Cover the top of a cart's steel base plate, so that it looks finished and wipes clean. We build 40 carts a year. Origin: centre of the plate's upper face, x forward, z up.

- Plate: 482 x 404 mm with 90 mm corner radii, plus four round lobes of 60 mm radius at (±222, ±200).
- A welded frame already stands on it, from x = -133 to 175 and y = ±127. The cover has to go on over it from above.
- Four spacers with M5 threads end at z = 35, at (-175, ±85) and (125, ±160).
- A second cover stands on this one and is held by the same screws.
- An earth connector, 20 mm across, points rearward from x = -231 at y = 0, z = 18. It is screwed into a block on the plate, 32 mm wide and 30 mm high, once the cover is on.

Expect kicks from shoes. The cover should stay inside the plate's edge.

A large, thin shell at 40 a year suits vacuum forming: the mould is cheap, and coloured ABS sheet needs no paint where shoes scuff it. The wall is 3 mm after forming. A router then trims the rim and cuts the openings.

The form follows the plate, 2 mm inside its edge, so the steel takes a kick first. The walls lean by 5° to leave the mould. The middle rises to z = 38, which is the spacers' 35 plus the sheet. It is flat there for the second cover. The lobes stop at 28 mm and have 20 mm round edges.

The opening is 322 x 264 mm. It clears the frame by 7 mm at the ends and 5 mm at the sides. The rim ends 0.3 mm above the plate, so the cover rests on its spacers and doesn't rock. Holes of 6 mm take the M5 screws, and one of 21 mm lets the earth connector through.

The part in CadQuery (millimetres):

```python
"""Fairing, drawn where it stands on the cart: z = 0 is the floor, and the brief's origin lies at (35, 0, 130)."""

import math
import cadquery as cq

CASTER_HEIGHT = 110
BASE_PLATE = 20
POST = 40
SIDE_RAIL = 12
BASE_TOP = CASTER_HEIGHT + BASE_PLATE
CART_X, LOBE_X, LOBE_Y, LOBE_R = 35, 222, 200, 58
LOBES = [(CART_X + a * LOBE_X, b * LOBE_Y) for a in (-1, 1) for b in (-1, 1)]
PLINTH, PLINTH_TOP, LOBE_TOP = (478, 400, 90), 168, 158
FORMED = {"Fairing": 3}  # walls after forming
FRAME_X, FRAME_SPAN = 60, (260, 190)
COVER_POSTS = [(-140, -85), (-140, 85), (160, -160), (160, 160)]
EARTH_STUD_Z = 148
RAIL_Y = (FRAME_SPAN[1] + POST) / 2 + SIDE_RAIL


def crowned(profile, height, radius, taper=5):
    """A drafted lump with a rounded top edge."""
    return profile.extrude(height, taper=taper).faces(">Z").edges().fillet(radius)


def lobe_profile(x, y, grow, z):
    """One of the four lobes that carry the casters, running in toward the middle."""
    plane = cq.Plane(origin=(x, y, z), xDir=(x - CART_X, y, 0), normal=(0, 0, 1))
    width = 2 * (LOBE_R + grow)
    return cq.Workplane(plane).center(-35, 0).slot2D(width + 70, width)


def fairing_form(grow, below=0):
    wider = grow + below * math.tan(math.radians(5))
    z = BASE_TOP - below
    plinth = (
        cq.Sketch()
        .rect(PLINTH[0] + 2 * wider, PLINTH[1] + 2 * wider)
        .vertices()
        .fillet(PLINTH[2] + wider)
        .reset()
    )
    form = crowned(
        cq.Workplane("XY", origin=(CART_X, 0, z)).placeSketch(plinth),
        PLINTH_TOP - BASE_TOP + grow + below,
        7 + grow,
    )
    for x, y in LOBES:
        form = form.union(crowned(lobe_profile(x, y, wider, z), LOBE_TOP - BASE_TOP + grow + below, 20 + grow))
    return form


def frame_way():
    """The opening by which this cover and the second one go down over the frame."""
    return (
        cq.Workplane("XY", origin=(FRAME_X - 4, 0, 0))
        .box(FRAME_SPAN[0] + POST + 22, 2 * RAIL_Y + 10, PLINTH_TOP + 1, centered=(True, True, False))
        .edges("|Z")
        .fillet(10)
    )


below_rim = cq.Workplane("XY", origin=(CART_X, 0, 0)).box(800, 800, BASE_TOP + 0.3, centered=(True, True, False))
post_holes = cq.Workplane("XY", origin=(0, 0, PLINTH_TOP)).pushPoints(COVER_POSTS).circle(6 / 2).extrude(-5)
earth_hole = (
    cq.Workplane("YZ", origin=(CART_X - PLINTH[0] / 2 - 1, 0, EARTH_STUD_Z))
    .circle(21 / 2)
    .extrude(8)
)

result = (
    fairing_form(0)
    .cut(fairing_form(-FORMED["Fairing"], 2))
    .cut(below_rim)
    .cut(frame_way())
    .cut(post_holes)
    .cut(earth_hole)
)
```
